This ring holds the lamp's wire guard on the reflector, and lets the owner take it off to reach the bulb.

The reflector ends in a cylindrical lip, 498 mm outside diameter, with a flare of 502 mm in front of it. The ring must pass the flare, then close on the lip behind it. One M5 × 60 screw with a nut and a 1 mm washer draws it together, running across the split.

Eighteen ribs of 3 mm steel wire are welded to its outside, 20° apart, the nearest 10° either side of the split. Their straight legs reach about 12 mm behind the ring's centreline. When the screw is slackened, the ring should open by itself. Indoor use, 1,000 a year.

A split hoop of 3 mm hard-drawn steel wire is both clamp and spring, and it welds readily to the ribs. Closed, its inside diameter is 497.6 mm, 0.4 mm under the lip, so it grips.

It is rolled and welded 4° open. That adds 17.5 mm of gap, or 5.6 mm of diameter, and brings the inside to 503 mm, just past the 502 mm flare. Closing it bends the wire by only about 14 MPa on average, so it springs open every time.

At the split each end turns outwards, doubles back and forms an eye with a 6 mm opening for the M5 screw. The eyes are 35 mm apart, wire centre to wire centre, when closed. The wire's tail then runs along the hoop, 9 mm behind it, to 11° from the split, so it finishes under the first rib and leaves no loose end. The ring is plated after welding.

The model, in CadQuery:

```python
"""Clamp ring."""

from math import asin, cos, pi, radians, sin
import cadquery as cq

T = 1.5  # the reflector's aluminium sheet
LIP = (247.5, 302)
WIRE = 3
WIRE_BEND_R = 4.5
CLAMP_GRIP = 0.2  # the nut draws the hoop onto the lip, behind the flare
CLAMP_R = LIP[0] + T + WIRE / 2 - CLAMP_GRIP
EYE_R = 270
EYE_SPAN = 35
TAIL_ANGLE = 11


def clamp_path():
    """A hoop whose ends turn out, double back round the clamp screw, and end under the first ribs."""
    half = asin((EYE_SPAN / 2 + WIRE_BEND_R) / (CLAMP_R + WIRE_BEND_R))
    root, back = (CLAMP_R + WIRE_BEND_R) * cos(half), -2 * WIRE_BEND_R
    tail = radians(TAIL_ANGLE)
    mid = 5 * pi / 4 + half / 2  # halfway round the bend from hoop to eye

    def on_hoop(angle, z):
        return cq.Vector(CLAMP_R * cos(angle), CLAMP_R * sin(angle), z)

    def hoop_end(s):
        """One end's lines and arcs, as points, from the tail to the hoop."""
        y = s * EYE_SPAN / 2
        bend = (
            root + WIRE_BEND_R * cos(mid),
            s * (EYE_SPAN / 2 + WIRE_BEND_R + WIRE_BEND_R * sin(mid)),
        )
        return [
            (on_hoop(s * tail, back), on_hoop(s * (tail + half) / 2, back), on_hoop(s * half, back)),
            (on_hoop(s * half, back), cq.Vector(*bend, back), cq.Vector(root, y, back)),
            (cq.Vector(root, y, back), cq.Vector(EYE_R, y, back)),
            (cq.Vector(EYE_R, y, back), cq.Vector(EYE_R + WIRE_BEND_R, y, back / 2), cq.Vector(EYE_R, y, 0)),
            (cq.Vector(EYE_R, y, 0), cq.Vector(root, y, 0)),
            (cq.Vector(root, y, 0), cq.Vector(*bend, 0), on_hoop(s * half, 0)),
        ]

    hoop = (on_hoop(half, 0), on_hoop(pi, 0), on_hoop(-half, 0))
    pieces = hoop_end(1) + [hoop] + [points[::-1] for points in reversed(hoop_end(-1))]
    return cq.Wire.assembleEdges(
        [
            cq.Edge.makeLine(*points) if len(points) == 2 else cq.Edge.makeThreePointArc(*points)
            for points in pieces
        ]
    )


path = clamp_path()

result = (
    cq.Workplane(cq.Plane(origin=path.startPoint(), normal=path.tangentAt(0)))
    .circle(WIRE / 2)
    .sweep(cq.Workplane(obj=path))
)
```
